Design the turning housing of a flat outrunner motor that drives a drone rotor directly, at up to 2,750 rpm and 1.05 N m. Measure depth inward from its outer face. A magnet ring, 83.9 mm outside and 9 long, sits from depth 5.5; the fixed windings inside it begin at depth 4.7, between radii 28 and 37, and need cooling air. Two 17 x 26 x 5 bearings start at depths -1.5 and 11. The rotor hub centres on a 29 mm spigot 1.5 high and is held by four M3 screws on a 35 mm circle, which reach up to 6 mm deep. A fixed drum with an 87.6 mm bore surrounds the rim. The hub can bring 28 N of lift and a tilting moment of 7.2 N m. We build 400 a year, and they work outdoors in light rain.

Magnets, bearings and hub must share one axis, so the bell is turned from 6061-T6, then milled for its bosses and holes.

- Rim: 86 mm across, which leaves 0.8 mm to the drum. It is 1 mm thick round the magnets and 2 mm ahead of them, and that step sets the ring's depth.
- Bearing hub: 30 mm outside and 16 deep, with seats bored 26.03 for bonding. A lip of 24.4 mm bore between them locates both outer rings. The bearing centres are 12.5 mm apart, so 7.2 N m puts 7.2 / 0.0125 = 576 N on each.
- Face: only 1.6 mm thick, too thin for a thread. Four 7 mm bosses give the M3 screws 6.5 mm, and 5.2 mm blends tie them to the hub.
- Cooling: eight 16 mm holes at radius 31 open straight onto the windings. Their outer edges are chamfered 0.7 mm.

The part in FreeCAD (millimetres):

```python
"""Bell."""

import FreeCAD as App
import Part
from FreeCAD import Vector
import math

CORNERS = (45, 135, 225, 315)
BOND_PLAY = 0.03
BELL_D, BELL_DEPTH, BELL_WALL, BELL_PLATE = 86, 17, 1, 1.6
BELL_WINDOW_D, BELL_WINDOW_R, BELL_WINDOWS, BELL_WINDOW_EDGE = 16, 31, 8, 0.7
BELL_BOSS, BELL_HUB, BELL_BLEND = (7, 6.5), (30, 16), 5.2  # diameter and depth of a screw's boss and of the hub
PILOT_D, PILOT_H, HUB_SCREW_R = 29, 1.5, 17.5
MOTOR_BEARING = (17, 26, 5)  # 6803
BEARING_DEPTHS = (-PILOT_H, 11)
MAGNET_DEPTH = 5.5


def polar(r, turn, z=0):
    return Vector(r * math.cos(math.radians(turn)), r * math.sin(math.radians(turn)), z)


def turned(points):
    """Revolves an outline of (radius, z) about z."""
    ring = [Vector(x, 0, z) for x, z in [*points, points[0]]]
    return Part.Face(Part.makePolygon(ring)).revolve(Vector(0, 0, 0), Vector(0, 0, 1), 360)


def bell_section():
    r, seat, stop = BELL_D / 2, (MOTOR_BEARING[1] + BOND_PLAY) / 2, MOTOR_BEARING[1] / 2 - 0.8
    near, far, hub = BEARING_DEPTHS[0] + MOTOR_BEARING[2], BEARING_DEPTHS[1], BELL_HUB[1]
    outside = [(PILOT_D / 2 - 0.32, -PILOT_H), (PILOT_D / 2 - 0.02, 0.3 - PILOT_H), (PILOT_D / 2 - 0.02, 0), (r - 1.2, 0), (r, 1.2), (r, BELL_DEPTH)]
    room = [(r - BELL_WALL, BELL_DEPTH), (r - BELL_WALL, MAGNET_DEPTH), (r - 2, MAGNET_DEPTH), (r - 2, BELL_PLATE), (BELL_HUB[0] / 2, BELL_PLATE), (BELL_HUB[0] / 2, hub)]
    bore = [(seat + 0.4, hub), (seat, hub - 0.4), (seat, far), (stop, far), (stop, near), (seat, near), (seat, 0.4 - PILOT_H), (seat + 0.4, -PILOT_H)]
    return outside, room, bore


def boss_outline():
    """The hub's circle with the four screw bosses blended into it."""
    hub_r, boss_r, z = BELL_HUB[0] / 2, BELL_BOSS[0] / 2, BELL_PLATE
    # angle at the axis between a boss and the centre of its blend
    a, b = hub_r + BELL_BLEND, boss_r + BELL_BLEND
    spread = math.degrees(math.acos((a**2 + HUB_SCREW_R**2 - b**2) / (2 * a * HUB_SCREW_R)))

    def blend(turn, side):
        """Ends and middle of a blend, from the hub to the boss."""
        centre = polar(a, turn + side * spread, z)
        boss = polar(HUB_SCREW_R, turn, z)
        on_hub = polar(hub_r, turn + side * spread, z)
        on_boss = boss + (centre - boss) * (boss_r / b)
        way = (on_hub - centre) + (on_boss - centre)
        return on_hub, centre + way * (BELL_BLEND / way.Length), on_boss

    edges = []
    for turn in CORNERS:
        hub_1, middle_1, boss_1 = blend(turn, -1)
        hub_2, middle_2, boss_2 = blend(turn, 1)
        next_hub = blend(turn + 90, -1)[0]
        edges += [
            Part.Arc(hub_1, middle_1, boss_1).toShape(),
            Part.Arc(boss_1, polar(HUB_SCREW_R + boss_r, turn, z), boss_2).toShape(),
            Part.Arc(boss_2, middle_2, hub_2).toShape(),
            Part.Arc(hub_2, polar(hub_r, turn + 45, z), next_hub).toShape(),
        ]
    return Part.Wire(edges)


bell = turned([p for part in bell_section() for p in part])

bosses = Part.Face(boss_outline()).extrude(Vector(0, 0, BELL_BOSS[1] - BELL_PLATE))
bosses = bosses.cut(Part.makeCylinder(BELL_HUB[0] / 2 - 1, BELL_BOSS[1], Vector(0, 0, 0)))
bell = bell.fuse(bosses).removeSplitter()

# the rotor is balanced with its hub and blades on, by putty inside the bell
for k in range(BELL_WINDOWS):
    at = polar(BELL_WINDOW_R, 360 * (k + 0.5) / BELL_WINDOWS)
    bell = bell.cut(Part.makeCylinder(BELL_WINDOW_D / 2, BELL_PLATE, at))
    bell = bell.cut(Part.makeCone(BELL_WINDOW_D / 2 + BELL_WINDOW_EDGE, BELL_WINDOW_D / 2, BELL_WINDOW_EDGE, at))

# Threads are plain at the major diameter
for turn in CORNERS:
    bell = bell.cut(Part.makeCylinder(3 / 2, BELL_BOSS[1], polar(HUB_SCREW_R, turn)))

result = bell.removeSplitter()
Part.show(result)
```
